- The last mechanical stop of a robot's turning frame, which must reach 180° both ways from its middle position.
- Datum: a 20 mm dowel in the base, lying radially, 372 mm from the turning axis. The part swings on it.
- The base gives it a slot 46 mm wide. The slot's mouth is 45 mm above the dowel and 92 mm long in the direction of the frame's motion. The slot keeps this size down to 26 mm below the dowel.
- A lug on the frame, 74 mm wide, passes over the dowel with its underside 187 mm above it.
- A rubber sleeve, 43.5 mm bore, 84 mm outside, 62 mm long, is pushed on the top end.
- Other moving parts pass 245 mm above the dowel.
- Load: 12,250 Nm of drive torque, 33 kN at this radius.
- The frame turns at up to 100°/s, with a payload of 225 kg at up to 2.55 m from its axis.
- 600 a year.

A rigid post would stop the lug short of 180° on each side. This one leans away instead. Its slot lets a 45 mm pin lean 25°, and there the near face of its sleeve stands 41 mm past the middle at the lug's underside, and the lug needs 37 mm.

The pin rises 235 mm above the dowel. As it swings, the edge of its sleeve rises to 239 mm, 6 mm under the parts that pass overhead. Leaning, its top is still 222 mm up on the side where the lug bears, so it overlaps the lug by 35 mm.

The slot's mouth is the support. The 33 kN act about 155 mm above it: 5.1 kNm, or 570 MPa in a 45 mm bar. Plain carbon steel would bend. Quenched and tempered 42CrMo4 yields at about 650 MPa in this size, so the margin is small but real.

That is for a steady push. A frame that runs into the pin at 100°/s brings 2.2 kJ from the payload alone, and pin and sleeve take up 0.4 kJ at most before the steel yields. Such a blow bends the pin, which must then be replaced. Whether the bent pin still holds the lug is open: it must be tried at full speed and load before the robot is sold.

The cross hole is 20.5 mm, free on the dowel. It lies at the pivot, where there is no bending. The rest is bright bar, faced, chamfered 2 mm to start the sleeve, and zinc plated.

The model, in FreeCAD:

```python
"""Stop pin."""

import FreeCAD as App
import Part
from FreeCAD import Vector

STOP_D = 45
STOP_BELOW = 17
STOP_ABOVE = 235
STOP_DOWEL = (20, 80)

pin = Part.makeCylinder(STOP_D / 2, STOP_BELOW + STOP_ABOVE, Vector(0, 0, -STOP_BELOW))
pin = pin.makeChamfer(2, [e for e in pin.Edges if isinstance(e.Curve, Part.Circle)])

hole = Part.makeCylinder((STOP_DOWEL[0] + 0.5) / 2, STOP_D + 2, Vector(0, STOP_D / 2 + 1, 0), Vector(0, -1, 0))

result = pin.cut(hole)
Part.show(result)
```
